- Carries a holding brake's torque from its friction disc to the shaft: 0.54 N·m at slip
- Datum: a shaft shoulder 8.8 across; distances run rearward
- Shaft seat 7.98, with a 2 x 2 x 6 key centred at 3.5 and standing 0.8 proud
- Disc: square hole 12.08 with 1 mm corner radii, from 5.0 to 7.1; slides freely
- A fixed plate at 3.0 to 4.8 has a bore of 17
- The armature begins at 7.3 and must not be touched
- The brake is slid over the hub from behind
- Must not creep along the shaft
- 50,000 a year

The disc wants a square and the plate in front of it only leaves 17 mm, so the hub is 12 mm across flats with its corners turned down to 15.4. That clears the plate by 0.8 mm and the disc's corner radii as well. It is 7 mm long and ends 0.3 mm before the armature.

At slip the key carries 0.54 / 0.004 = 135 N, about 42 MPa on its straight flank, modest for steel. Keyway and set screw both sit under corners of the square, where the wall is thickest: the M2.5 thread gets 3.7 mm instead of 2. The screw stops the hub from creeping.

The rear end is chamfered by 0.5 mm all round so that the disc finds it. Free-cutting steel suits the work: turned from bar, milled square, broached and tapped.

CAD program (CadQuery, mm):

```python
"""Brake hub. Its rear end, which enters the disc, is chamfered all round."""

import cadquery as cq

LEAD_IN = 0.3
SHAFT_D = 8
HUB_KEY_W = 2
HUB_KEYWAY = 1
HUB_AF = 12
HUB_D = 15.4
HUB_L = 7
HUB_SCREW_AT = 2.5
HUB_LEAD_IN = 0.5

square = (
    cq.Workplane("XY")
    .rect(HUB_AF, HUB_AF)
    .extrude(HUB_L)
    .faces(">Z")
    .edges()
    .chamfer(HUB_LEAD_IN)
    .rotate((0, 0, 0), (0, 0, 1), 45)
)
keyway = cq.Workplane("XY").box(
    SHAFT_D / 2 + HUB_KEYWAY, HUB_KEY_W, HUB_L, centered=(False, True, False)
)
screw_hole = cq.Workplane("XZ").center(0, HUB_SCREW_AT).circle(2.5 / 2).extrude(-HUB_D)

hub = (
    cq.Workplane("XY")
    .circle(HUB_D / 2)
    .circle(SHAFT_D / 2)
    .extrude(HUB_L)
    .edges(cq.selectors.RadiusNthSelector(-1))
    .chamfer(HUB_LEAD_IN)
    .edges(cq.selectors.RadiusNthSelector(0))
    .chamfer(LEAD_IN)
    .intersect(square)
    .cut(keyway)
    .cut(screw_hole)
)

result = hub
```
